A walking robot needs an upright panel at its front for a small display with keys. Datum: the deck's top, at the panel's back face; x sideways, z up, the front toward −y.
- Deck: M4 threads at x ±40, 14 in front of the datum.
- Top: a block's face touches the panel's back, with M4 threads at x ±33, z = 289. A beam passes above at z = 298.
- Display housing on the front: 106 × 114, centred at z = 169, M3 threads at ±47 and ±51 about its centre. Its cables go through the panel behind it, in a grommet for a 16 mm hole and a 2 mm wall.
- An M12 panel socket at z = 101.
- Keys are pressed with about 20 N.
- One wanted a year; outdoor use in dry weather.

A flat sheet with a folded foot meets this with one bend. I cut it by laser from 2 mm 5052-H32, which takes an inside bend radius of 2 without cracking, and the grommet wants a 2 mm wall as well.

It is 104 wide, just inside the display housing's edges, and 296 high, so 2 mm stay free under the beam. The foot reaches 22 forward and is screwed down with two M4.

Held at foot and top, the bare sheet would give about 2 mm under a 20 N push at mid-height. The display housing is screwed across that part at four corners and stiffens it.

The socket gets a 12.3 hole. The two top screws share one slot, 4.5 high. All openings are cut in the flat, so the brake is the only second step.

CAD program (build123d, mm):

```python
"""Front panel."""

from build123d import *

CLEAR = {2: 2.4, 3: 3.4, 4: 4.5, 5: 5.5, 6: 6.6, 8: 9}
LOWER_Z, UPPER_Z, RISE = 335, 620, 18  # faces of the beams' webs; the upper front beam stands higher by RISE
DECK_T = 5
DECK_Z = LOWER_Z + DECK_T
PANEL_T, PANEL_R, PANEL_W, PANEL_FOOT = 2, 2, 104, 22
PANEL_FOOT_SCREW, PANEL_SCREW_X = (40, 14), 33
FRONT_PANEL_H = 296
FRONT_SCREW_Z = UPPER_Z + RISE / 2
DISPLAY_Z = 509
DISPLAY_SCREW = (47, 51)
SOCKET_D, SOCKET_Z, DISPLAY_CABLE = 12, 441, 16
LOW = (Align.CENTER, Align.CENTER, Align.MIN)
Y = Vector(0, 1, 0)
Z = Vector(0, 0, 1)


def corners(x, y, z=0):
    return [(sx * x, sy * y, z) for sx in (-1, 1) for sy in (-1, 1)]


def drill(spots, way, d, depth):
    with Locations(*[Plane(p, z_dir=way) for p in spots]):
        Cylinder(d / 2, depth, align=LOW, mode=Mode.SUBTRACT)


def outline(points, plane=Plane.XY):
    """A flat shape through corners (x, y) or rounded corners (x, y, radius)."""
    with BuildSketch(plane) as shape:
        Polygon(*[p[:2] for p in points], align=None)
        for p in points:
            if len(p) > 2:
                fillet(shape.vertices().sort_by_distance(p[:2])[0], p[2])
    return shape.sketch


def mirrored(half):
    """The corners of an outline that is symmetric about its second axis."""
    return half + [(-p[0], *p[1:]) for p in half[::-1]]


FRONT_PANEL_HOLES = [(0, FRONT_SCREW_Z, CLEAR[4], 2 * PANEL_SCREW_X), (0, SOCKET_Z, SOCKET_D + 0.3), (0, DISPLAY_Z, DISPLAY_CABLE),
                     *[(x, DISPLAY_Z + z, CLEAR[3]) for x, z, _ in corners(*DISPLAY_SCREW)]]


def panel_openings(holes):
    """Each is (x, height above the floor, diameter); a slot adds its length."""
    with BuildSketch() as openings:
        for x, z, d, *slot in holes:
            with Locations((x, z - DECK_Z)):
                if slot:
                    SlotCenterToCenter(*slot, d)
                else:
                    Circle(d / 2)
    return openings.sketch


height = FRONT_PANEL_H
holes = FRONT_PANEL_HOLES
width = PANEL_W
foot_x = PANEL_FOOT_SCREW[0]
flange = 0

corner, side = PANEL_R + PANEL_T, width / 2
with BuildPart() as panel:
    extrude(outline([(0, 0, corner), (0, height), (-PANEL_T, height), (-PANEL_T, PANEL_T, PANEL_R), (-PANEL_FOOT, PANEL_T), (-PANEL_FOOT, 0)], Plane.YZ),
            amount=side - corner * bool(flange), both=True)
    if flange:
        extrude(outline(mirrored([(side, 0, corner), (side, -flange), (side - PANEL_T, -flange), (side - PANEL_T, -PANEL_T, PANEL_R)]), Plane.XY.offset(corner)), amount=height - corner, dir=Z)
    extrude(Plane.XZ * panel_openings(holes), amount=PANEL_T, dir=-Y, mode=Mode.SUBTRACT)
    drill([(s * foot_x, -PANEL_FOOT_SCREW[1], 0) for s in (-1, 1)], Z, CLEAR[4], PANEL_T)

result = panel.part
```
